This pulley turns the tool shaft of a robot. It sits on a spline nut, whose upper face is z = 0: Ø44 outside, four M5 threads on a 36 mm circle, and a Ø25 shaft through the middle.

A 5 mm pitch GT belt, 20 mm wide, drives it from a 20-tooth pinion at 3:1; the belt's middle is at z = 8. Peak torque is 25 N m, top speed 433 rpm.

Room is tight. Fixed screw heads reach up to z = -4. A second nut, Ø42, comes down round the same shaft to z = 11 and turns on its own. A wall surrounds the belt at 51.5 mm radius. In assembly the slack belt is pushed down over the pulley from above, with only a few millimetres of slack, so make that easy.

Quantity: 400 a year, for dry indoor machines.

Three to one from 20 teeth gives 60 teeth, 94.4 mm over the tips. At 25 N m the belt pulls 25/0.0477 = 524 N. The pulley is turned from 6061-T6, and the tooth grooves are milled.

The second nut decides the shape. It comes down to z = 11, so the middle is hollowed to Ø78 and only a 5 mm web stays on the spline nut. The M5 heads on that web end at z = 10, 1 mm under the turning nut. The recess also saves weight and leaves about 6 mm of rim under the grooves.

The belt's face is 22 mm wide, from z = -3 to 19, which clears the fixed screw heads by 1 mm. Above it, the teeth run on for 3 mm as a cone that narrows by 2.5 mm in radius and leads the slack belt on. A Ø44 bore, 3 mm deep, centres the pulley, and the shaft has a 26 mm hole.

The model, in build123d:

```python
"""Roll pulley. On the spline nut; z = 0 lies on the nut."""

import math
from collections import namedtuple
from build123d import *

CLEARANCE = {3: 3.4, 4: 4.5, 5: 5.5, 6: 6.6, 8: 9}
LEAD_IN = 0.5


def ring_of(diameter, count, start=0, centre=(0, 0)):
    """Points evenly spaced on a circle."""
    return [polar(diameter / 2, start + 360 * k / count, centre) for k in range(count)]


def polar(radius, angle, centre=(0, 0)):
    return centre[0] + radius * math.cos(math.radians(angle)), centre[1] + radius * math.sin(math.radians(angle))


QUILL_D = 25
NUT_D = 44
NUT_PULLEY_HOLES = ring_of(36, 4, 45)
Nut = namedtuple("Nut", "length seat face")  # seat: the flange's underside below the pulley face; face: its height above the underside of the robot's arm, from which the belt's z counts too
SPLINE_NUT = Nut(67, 14, 12)
Belt = namedtuple("Belt", "first second teeth z width")
ROLL_BELT = Belt(60, 20, 85, 20, 20)
BELT_PITCH = 5
BELT_LAND = 0.57
BELT_FLOAT = 2
GROOVE = [(1.98, 0), (1.65, 0.12), (1.47, 0.43), (1.32, 0.99), (1.04, 1.5)]  # half width and depth along the tip radius and the flank
GROOVE_DEPTH = 1.97


def pitch_radius(teeth):
    return BELT_PITCH * teeth / (2 * math.pi)


ROLL_LEAD_IN = (2.5, 3)  # width and height of the cone that leads the belt onto this pulley
PULLEY_WEB = 5
PULLEY_RECESS_D = 78
UP, DOWN = Rot(0, 0, 0), Rot(180, 0, 0)


def spots(points, z, way=UP):
    """Places on a level face that looks up or down."""
    return [Pos(x, y, z) * way for x, y in points]


def half_section(*points):
    """A sketch of (radius, z) points, to revolve about z."""
    with BuildSketch(Plane.XZ) as sketch:
        with BuildLine():
            Polyline(*points, close=True)
        make_face()
    return sketch.sketch


def turned(*points):
    with BuildPart() as part:
        revolve(half_section(*points), Axis.Z)
    return part.part


def sink(places, *steps):
    """Cuts a hole of (radius, depth) steps at each place."""
    tool = turned((0, 0), *[(r, -depth) for r, depth in steps], *([(0, -steps[-1][1])] if steps[-1][0] else []))
    with Locations(*places):
        add(tool, mode=Mode.SUBTRACT)


def plain_holes(places, d, depth):
    sink(places, (d / 2, 0), (d / 2, depth))


def seat(place, d, depth, edge=LEAD_IN):
    """A bore with a lead-in."""
    sink([place], (d / 2 + edge, 0), (d / 2, edge), (d / 2, depth))


def tip_radius(teeth):
    return pitch_radius(teeth) - BELT_LAND


def face_width(belt):
    return belt.width + BELT_FLOAT


def pulley_teeth(teeth, z):
    """A 5GT pulley's outline, with a groove on +x."""
    tip = tip_radius(teeth)
    pitch = [(-u, depth) for u, depth in GROOVE] + [(0, GROOVE_DEPTH)] + GROOVE[::-1] + [(math.pi * tip / teeth, 0)]
    points = [polar(tip - depth, 360 * k / teeth + math.degrees(u / (tip - depth))) for k in range(teeth) for u, depth in pitch]
    with BuildSketch(Plane.XY.offset(z)) as sketch:
        add(Face(Wire([Edge.make_three_point_arc(*arc) for arc in zip(points[::2], points[1::2], points[2::2] + points[:1])])))
    return sketch.sketch


def belt_edges(belt, zero):
    return belt.z - zero - face_width(belt) / 2, belt.z - zero + face_width(belt) / 2


(low, high), tip = belt_edges(ROLL_BELT, SPLINE_NUT.face), tip_radius(ROLL_BELT.first)
top = high + ROLL_LEAD_IN[1]
with BuildPart() as part:
    extrude(pulley_teeth(ROLL_BELT.first, low), top - low)
    revolve(half_section((tip - ROLL_LEAD_IN[0], top), (tip + ROLL_LEAD_IN[0], top), (tip + ROLL_LEAD_IN[0], high - ROLL_LEAD_IN[1])), Axis.Z, mode=Mode.SUBTRACT)
    seat(Pos(0, 0, low) * DOWN, NUT_D, -low)
    plain_holes(spots([(0, 0)], top), PULLEY_RECESS_D, top - PULLEY_WEB)
    plain_holes(spots([(0, 0)], top), QUILL_D + 1, top)
    plain_holes(spots(NUT_PULLEY_HOLES, PULLEY_WEB), CLEARANCE[5], PULLEY_WEB)

result = part.part
```
